When a driverless stacker drives under a pallet, the load comes to rest against this piece, which may be pushed with the truck's full 2.7 kN. It lies on four upright fork shanks, each 20 mm thick, centred 127 and 253 mm either side of the centre line. With the forks down, their top is 90 mm above the floor, the shanks end at 552 mm, and the carriage's lower crossbar ends at 271 mm; below that the shanks are highly stressed. The forks are 560 mm wide over both. The piece also holds an M18 × 1 pallet sensor on the centre line at 112 mm, a sensor box with M5 screws at x = -90 and -30, heights 317 and 413, and a height encoder at x = 40 and 80, heights 327 and 413. We make 200 trucks a year.

The shanks back this piece up above 290 mm, so a thin plate will do there. But the tongue needs 8 mm, as shown below, so the whole plate is 8 mm S355, laser-cut, drilled, tapped and painted with the carriage.

Welds weaken a highly stressed edge. The wide part therefore starts at 290 mm, 19 mm above the lower crossbar, and all welds to the shanks lie above that. It is 560 mm wide, like the forks, and goes up to 600 mm to support the load. Its top 48 mm stand above the shanks, but 2.7 kN along the top edge stresses them to only 22 MPa.

The pallet sensor sits lower, at 112 mm. A tongue 210 mm wide reaches down to the forks' top to hold it. It hangs between the inner shanks with 12 mm free on each side, and is not welded to them. So nothing backs it up, and a low load that juts out over its pallet's deck, whose top is 144 mm above the floor, can press on it alone. With 2.7 kN there, 146 mm below the wide part, a 6 mm tongue would be stressed to 313 MPa, too close to the 355 MPa at which S355 yields. At 8 mm the stress is 176 MPa. The extra 2 mm are on the pallet's side, so the shanks stay as they are.

The M5 and M18 holes are tapped in the plate, so the side that meets the pallet carries no nuts or screw heads.

CAD program (CadQuery, mm):

```python
"""Face plate. Its welds end above the lower crossbar, where the shanks are lightly stressed; it reaches down between them for the pallet sensor."""

import cadquery as cq

SIDES = (-1, 1)
LEG_X = 190
WIRE_X = 60
FACE_T = 8  # for the tongue, which no shank backs up
SHANK_Y = -3  # the shanks' front edges, on which the plate's back lies
FORK_W = 180
FORK_TOP = 90
FACE_Z = 290
FACE_TOP = 600
RIB_X = 53
RIB_T = 20
JUNCTION_Z = 365
ENCODER_Z = 370
PALLET_SENSOR_Z = FORK_TOP + 22


def both_sides(half):
    return half + [(-c[0], *c[1:]) for c in half[::-1]]


def ears(at, size):
    """Where the screws of a wall-mounted unit stand, above and below it."""
    return [(at[0] + s * (size[0] / 2 - 15), at[1] + v * (size[1] / 2 + 8)) for s in SIDES for v in SIDES]


FACE_HALF, FACE_TAB_X = LEG_X + FORK_W / 2, LEG_X - RIB_X - RIB_T - 12
JUNCTION_AT, JUNCTION_SIZE, ENCODER_AT, ENCODER_SIZE = (-60, JUNCTION_Z), (90, 80), (WIRE_X, ENCODER_Z), (70, 70)

corners = both_sides([(FACE_TAB_X, FORK_TOP, 15), (FACE_TAB_X, FACE_Z, 10), (FACE_HALF, FACE_Z, 5), (FACE_HALF, FACE_TOP, 25)])

result = (
    cq.Workplane("XZ", origin=(0, SHANK_Y + FACE_T, 0))
    .polyline([c[:2] for c in corners])
    .close()
    .pushPoints(ears(JUNCTION_AT, JUNCTION_SIZE) + ears(ENCODER_AT, ENCODER_SIZE))
    .circle(5 / 2)  # M5, tapped through
    .moveTo(0, PALLET_SENSOR_Z)
    .circle(18 / 2)  # M18x1, tapped through
    .extrude(FACE_T)
)

for x, z, radius in corners:
    corner = cq.selectors.NearestToPointSelector((x, SHANK_Y + FACE_T / 2, z))
    result = result.edges("|Y").edges(corner).fillet(radius)
```
